- The centre key of a hand control's five-key cluster, found by touch and by colour.
- Datum: the shell's outer face, at the key's middle. The shell is 3 mm thick.
- Below it, 6.9 mm under the face, lies the top of a soft sealing mat, with a tactile switch under it. The switch moves 0.25 mm.
- Four other keys stand 12.5 mm away: above, below, left and right. Under the shell the nearest edges of their caps lie about 7.7 mm (above and below) and 7.2 mm (left and right) from the middle.
- The key must not fall out when the control is turned over or dropped.
- Finger pressure and disinfectant wipes.
- 100 a year.

Colour has to survive wiping, so it belongs in the material: the key is printed in coloured resin. That process also holds the small edges that a key needs.

A hexagon, 10.4 mm across its flats, tells the finger that this is the centre key. It stands 2 mm above the shell, with its top edge rounded at 1.2 mm.

A flange 1 mm thick and 0.8 mm wider all round starts 0.1 mm under the shell, so the key can't come out. It still leaves about 1.2 mm to the neighbours' caps.

From the flange a 4 mm stem reaches down 2.8 mm and ends on the mat, 6.9 mm below the face. The key has no slack to take up before the switch moves, and the stem presses only on the switch's middle.

The model, in FreeCAD:

```python
"""Enter key."""

import math
import FreeCAD as App
import Part
from FreeCAD import Vector

BOARD_T = 1.6
PAD_T = 24
KEY_BOARD_Z = 10
SWITCH_H = 5
KEY_MAT_T = 0.5
KEY_MAT_Z = KEY_BOARD_Z + BOARD_T + SWITCH_H


def turned(point, angle):
    """A point turned about the origin."""
    return App.Rotation(Vector(0, 0, 1), angle).multVec(point)


def corner(size, r, angle):
    """Start, middle and end of the arc that rounds a corner."""
    half = math.radians(30)
    x = size - r / math.cos(half)
    points = [Vector(x + r * math.cos(a), r * math.sin(a), 0) for a in (-half, 0, half)]
    return [turned(p, angle) for p in points]


def closed(arcs):
    edges = []
    for (start, middle, end), following in zip(arcs, arcs[1:] + arcs[:1]):
        edges.append(Part.Arc(start, middle, end).toShape())
        edges.append(Part.LineSegment(end, following[0]).toShape())
    return Part.Face(Part.Wire(edges))


def slab(face, low, high):
    """Extrudes a sketch between two heights."""
    return face.translated(Vector(0, 0, low)).extrude(Vector(0, 0, high - low))


def key_shape(grow=0):
    return closed([corner(6 + grow * 1.15, 2 + grow, 30 + 60 * k) for k in range(6)])


key = slab(key_shape(), -3.1, 2)
key = key.makeFillet(1.2, [e for e in key.Edges if e.CenterOfMass.z > 1.99])

flange = slab(key_shape(0.8), -4.1, -3.1)

stem_z = KEY_MAT_Z + KEY_MAT_T - PAD_T
stem = Part.makeCylinder(4 / 2, -4.1 - stem_z, Vector(0, 0, stem_z))

result = key.multiFuse([flange, stem]).removeSplitter()
Part.show(result)
```
